Design the lower side wall of a sealed vacuum capacitor. It joins the base to a ceramic insulating ring and carries RF current of 80 A rms at 13.56 MHz.

Datum: the seat on the base.

- The base has a 63.3 mm spigot, 3 mm high, above a seat 65 mm in diameter.
- The ceramic ring's lower face is at 57.5 mm. It is 65 mm outside and 55 mm inside, with 0.3 mm chamfers.
- A fixed cup, 60 mm in diameter, stands inside up to 22 mm. It is in place before this wall is lowered over it.
- The moving cups, 58 mm in diameter, enter later from the ceramic's end.
- Outside diameter: 70 mm at most.
- Air at 1 bar outside, vacuum inside, up to 125 °C, tight for life.
- Quantity: 2,000 a year.

I deep-draw this wall from 0.8 mm oxygen-free copper and leave both ends open. Copper carries the current, brazes well and suits the vacuum. At 65 mm outside diameter, 1 bar gives a hoop stress of 0.101 × 32.5 / 0.8 = 4 MPa.

The lower end slides over the base's spigot with 0.05 mm a side for the braze. A straight wall would meet the ceramic at its chamfered outer edge. So two arcs, each with an inner radius of twice the sheet, draw the top in to a neck of 61.5 mm. The edge then lands on the flat of the ring, 1.75 mm in from its outside.

The neck's bore is 59.9 mm, which lets the 58 mm cups through with 0.95 mm a side. Both ends are lapped to a height of 57.5 mm so they sit flat for brazing.

The part in CadQuery (millimetres):

```python
"""Can."""

from math import acos, cos, sin
import cadquery as cq

BODY_D = 65
SHELL_T, SHELL_R = 0.8, 1.6  # sheet, and inner radius of its bends
CAN_H, NECK_D = 57.5, 61.5


def can_form(inset):
    """The can's outside (inset 0) or inside (inset SHELL_T): a wall, and two arcs in to the neck."""
    arcs = 2 * SHELL_R + SHELL_T
    sweep = acos(1 - (BODY_D - NECK_D) / 2 / arcs)
    r, shoulder = BODY_D / 2 - inset, CAN_H - arcs * sin(sweep)
    turn_in = SHELL_R + SHELL_T - inset
    return (
        cq.Workplane("XZ")
        .moveTo(0, CAN_H)
        .lineTo(0, 0)
        .lineTo(r, 0)
        .lineTo(r, shoulder)
        .tangentArcPoint(
            (r - turn_in * (1 - cos(sweep)), shoulder + turn_in * sin(sweep)), relative=False
        )
        .tangentArcPoint((NECK_D / 2 - inset, CAN_H), relative=False)
        .close()
        .revolve(360, (0, 0, 0), (0, 1, 0))
    )


result = can_form(0).cut(can_form(SHELL_T))
```
